A customer's NEMA 23 stepper has to sit in line with the screw of a linear stage, and this piece closes that end and carries it. Take x from the base's end face outward, y from the centreline and z from the base's underside; the screw is at z 61. The motor has a 38.1 ±0.05 mm spigot, screw holes on a 47.14 mm square, 1.2 N m and an 8 mm shaft 21 mm long, which must fill a coupling hub 25 mm across that lies from x 2 to x -8.

The base's end is 82 mm wide and 57 mm high, with M5 threads at y ±34.5, z 21 and 51.5, and 4 mm dowels at y ±36.5, z 30. A cover 77 mm wide and 2 mm thick, flat at z 92 to y ±23 and sloping 24.3° beyond, rests here and has M3 threads at y ±33.5, z 82, in bosses that reach in to y ±30.5; a third boss under its roof fills y ±3. Inside the base, the foot of the screw's bearing housing begins at x -2 and reaches y ±28 and z 36. The stage must stand on its base alone. Quantity: 1,500 a year.

Alignment decides how this is made. The pilot bore, motor threads and dowel holes are milled in one set-up from 6061-T6 flat bar, so the motor's place follows from the dowels. The pilot is 38.16 mm, just over the largest spigot, and the dowel holes are 4.03 mm, so the plate goes back where it was.

At 11 mm thick, the plate lets the 21 mm shaft reach x -10, 2 mm past the hub. The motor's four M4 threads go right through. Behind the lower two, the top of the bearing housing's foot stands 0.6 mm into the screws' way, so they must go in less than 13 mm: with a 5 mm motor flange, M4 x 16 goes in 11 mm.

The outline follows the base and the cover but starts 0.5 mm above the underside, so the plate never touches the table. Two ledges, 3 mm long, fit under the cover's roof with 0.2 mm of play at its shoulders; they carry and centre it, and two counterbored M3 holes clamp it. The top edge also has two M3 threads.

The model, in build123d:

```python
"""Motor plate. Here x runs inward from the base's end face, against the x of the text: the plate's outer face is at x = -11."""

import math
from build123d import *

PLATE_T = 11
BASE_HALF = 41
WALL_Z = 57
WALL_BEVEL = 2.5
COVER_HALF = BASE_HALF - WALL_BEVEL
TOP_Z = 92
TOP_HALF = 23
SHOULDER_Z = 85
SHOULDER_ANGLE = math.atan2(TOP_Z - SHOULDER_Z, COVER_HALF - TOP_HALF)
CROWN_R = 8
SHOULDER_R = 2
EDGE = 0.4  # broken edges and the mouths of holes
DIE_R = 0.5  # the plate's lower corners
AXIS_Z = 61  # the screw's axis
PITCH = {3: 0.5, 4: 0.7, 5: 0.8}
TAP_DRILL = {3: 2.5, 4: 3.3, 5: 4.2}
DRILL_PAST = 3  # pitches of drilled hole under a blind thread
DOWEL_SLIP = 4.03
PORTS = [(s * 34.5, z) for s in (-1, 1) for z in (21, 51.5)]  # M5
END_DOWELS = [(s * 36.5, 30) for s in (-1, 1)]  # one in each wall
COVER_T = 2
COVER_PORTS = [(s * 33.5, 82) for s in (-1, 1)]  # M3, which clamp the cover to the motor plate
COVER_BOSS = 3
STEP_R = 5
PLATE_LIFT = 0.5  # the stage stands on its base alone
PLATE_HOLES = {3: (3.6, 6.5, 4), 5: (5.8, 9.5, 5.5)}  # hole, counterbore and its depth
LEDGE_L, LEDGE_IN, LEDGE_Z, LEDGE_PLAY = 3, 8, 81, 0.2  # two ledges carry and centre the cover
PILOT_D, MOTOR_SQUARE = 38.16, 47.14  # NEMA 23 flange; H7, for a spigot of 38.1 +-0.05
MOTOR_HOLES = [(s * MOTOR_SQUARE / 2, AXIS_Z + t * MOTOR_SQUARE / 2) for s in (-1, 1) for t in (-1, 1)]
TOP_HOLES = [(-3.2, s * 17) for s in (-1, 1)]  # M3, from the motor plate's inner face
TOP_THREAD = 6
DOWN = (Align.CENTER, Align.CENTER, Align.MAX)


def both_sides(half):
    """The corners (y, z, radius) of a symmetric section, from those of its +y half."""
    return half + [(-y, z, r) for y, z, r in reversed(half)]


def outline(corners):
    """A sketch of a polygon whose corners (u, v, radius) are rounded."""
    with BuildSketch() as sketch:
        Polygon(*[c[:2] for c in corners], align=None)
        for radius in sorted({c[2] for c in corners} - {0}):
            spots = [Vector(c[:2]) for c in corners if c[2] == radius]
            fillet([v for v in sketch.vertices() if any((Vector(v) - s).length < 1e-6 for s in spots)], radius)
    return sketch.sketch


def on_end(x, way, spots):
    """Places (y, z) on a face at x that looks along way (+1 or -1)."""
    return Locations(*[Plane((x, y, z), z_dir=(way, 0, 0)).location for y, z in spots])


def on_top(z, spots, x0=0):
    """Places (x, y) on a face at z that looks up."""
    return Locations(*[(x0 + x, y, z) for x, y in spots])


def bore(d, depth, mouth=0):
    """A hole at each current place, with a 45 degree lead-in."""
    Cylinder(d / 2, depth, align=DOWN, mode=Mode.SUBTRACT)
    if mouth:
        Cone(d / 2, d / 2 + mouth, mouth, align=DOWN, mode=Mode.SUBTRACT)


def tapped(size, depth):
    """A blind coarse thread at each current place, with the tap drill's hole under it."""
    bore(TAP_DRILL[size], depth + DRILL_PAST * PITCH[size])
    bore(size, depth, EDGE)


def under_roof(play=0):
    """The corners inside the cover at the two ends of its +y shoulder, moved inward by play."""
    crown, boss_y = TOP_HALF - COVER_T * math.tan(SHOULDER_ANGLE / 2) - play / math.sin(SHOULDER_ANGLE), COVER_PORTS[1][0] - COVER_BOSS - play
    return [(crown, TOP_Z - COVER_T, CROWN_R - COVER_T), (boss_y, TOP_Z - COVER_T - (boss_y - crown) * math.tan(SHOULDER_ANGLE), 1)]


def plate_corners():
    return both_sides([
        (BASE_HALF, PLATE_LIFT, DIE_R), (BASE_HALF, WALL_Z - WALL_BEVEL, 1), (COVER_HALF, WALL_Z, STEP_R),
        (COVER_HALF, SHOULDER_Z, SHOULDER_R), (TOP_HALF, TOP_Z, CROWN_R),
    ])


def ledge_corners(side):
    """A ledge under the cover's roof and one of its shoulders."""
    crown, shoulder = under_roof(LEDGE_PLAY)
    return [(side * y, z, r) for y, z, r in [(LEDGE_IN, LEDGE_Z, 1), (shoulder[0], LEDGE_Z, 1), shoulder, crown, (LEDGE_IN, crown[1], 1)][::side]]


def end_plate(way):
    """The plate before its pilot bore and its motor, cover and top holes. The inner face lies at x = 0, and the outer one looks along way."""
    with BuildPart() as plate:
        with BuildSketch(Plane.YZ):
            add(outline(plate_corners()))
        extrude(amount=PLATE_T, dir=(way, 0, 0))
        chamfer([e for face in plate.faces().filter_by(Axis.X) for e in face.edges()], EDGE)
        with BuildSketch(Plane.YZ):
            for side in (-1, 1):
                add(outline(ledge_corners(side)))
        extrude(amount=LEDGE_L, dir=(-way, 0, 0))
        with on_end(way * PLATE_T, way, PORTS):
            bore(PLATE_HOLES[5][0], PLATE_T)
            bore(*PLATE_HOLES[5][1:])
        with on_end(0, -way, END_DOWELS):
            bore(DOWEL_SLIP, PLATE_T, EDGE)
    return plate.part


with BuildPart() as plate:
    add(end_plate(-1))
    with on_end(-PLATE_T, -1, [(0, AXIS_Z)]):
        bore(PILOT_D, PLATE_T, EDGE)
    with on_end(-PLATE_T, -1, MOTOR_HOLES):
        bore(4, PLATE_T + LEDGE_L, EDGE)
    with on_end(-PLATE_T, -1, COVER_PORTS):
        bore(PLATE_HOLES[3][0], PLATE_T)
        bore(*PLATE_HOLES[3][1:])
    with on_top(TOP_Z, TOP_HOLES):
        tapped(3, TOP_THREAD)

result = plate.part
```
